A thumb button frees the spring-loaded tip ejector of an electronic pipette through this part, which otherwise holds the ejector's sleeve against 13 N along the nozzle. Heights are from the nozzle's axis: the sleeve's wall lies between 6.3 and 7.7 mm radius and has a window 6.8 mm wide and 2.1 mm long, with a 3.2 mm slot behind; the part enters from below and slides radially in a housing slot 1.7 mm thick, 6.6 mm wide up to 7.2 mm and narrowing to 3.2 mm at 7.9 mm; the button has a 1.42 x 2.6 mm hole from 17.3 to 21.3 mm, and a spring lifts it with 4 N. The sleeve must be free before the part lands, after 2.5 mm, on a 3.95 mm tube on the axis, which takes a 20 N press; 10,000 a year are needed, and drips and ethanol may get in.

A flat T does this. Its two wings stand in the sleeve's window and hold the wall behind it; pressed down, they drop inside the sleeve, and only the 3 mm stem is left in the 3.2 mm slot.

It is stamped from 1.5 mm stainless strip, which has 0.2 mm of play in the housing. One stroke forms the whole outline, which suits 10,000 a year.

The wings span 6.4 mm. Their shoulders fall from 7.9 mm at the stem to 7.2 mm at the ends, as the sleeve's round bore does, so each wing lets go over its whole width after about 1.8 mm. The same shoulders stop the latch's rise in the housing. The foot is at 4.5 mm, which leaves 2.5 mm to the tube.

Three barbs on each edge bite 0.2 mm into the button's hole. They are no wider than the stem, so they pass the housing's slot.

The part in CadQuery (millimetres):

```python
"""Latch."""

import cadquery as cq

LATCH_T = 1.5
LATCH_STEM = 3
LATCH_HEAD = 6.4
LATCH_R = 0.5
LATCH_FOOT = 4.5
LATCH_WING = 7.2
LATCH_UP = 7.9
LATCH_TOP = 21.3
TEETH = 3
TOOTH = (1.2, 0.3)
TOOTH_R = 0.1


def latch_outline(play=0, foot=LATCH_FOOT):
    """Across and up. The shoulders slope with the sleeve's bore, so that each wing lets go over its whole width."""
    stem, head = (LATCH_STEM + play) / 2, (LATCH_HEAD + play) / 2
    right = [(head, foot), (head, LATCH_WING), (stem, LATCH_UP), (stem, LATCH_TOP)]
    return right + [(-y, h) for y, h in reversed(right)]


def latch_blank():
    """The outline with its barbs: across, up and the corner's radius."""
    (pitch, depth), stem = TOOTH, LATCH_STEM / 2
    right = [(y, h, LATCH_R) for y, h in latch_outline()[:3]] + [(stem, LATCH_TOP - (TEETH + 1) * pitch, LATCH_R)]
    right += [(y, LATCH_TOP - i * pitch, TOOTH_R) for i in range(TEETH, 0, -1) for y in (stem - depth, stem)] + [(stem - depth, LATCH_TOP, LATCH_R)]
    return right + [(-y, h, r) for y, h, r in reversed(right)]


latch = cq.Workplane("XY").polyline([(y, h) for y, h, _ in latch_blank()]).close().extrude(LATCH_T)
for y, h, r in latch_blank():
    latch = latch.edges("|Z").edges(cq.selectors.NearestToPointSelector((y, h, LATCH_T / 2))).fillet(r)

result = latch
```
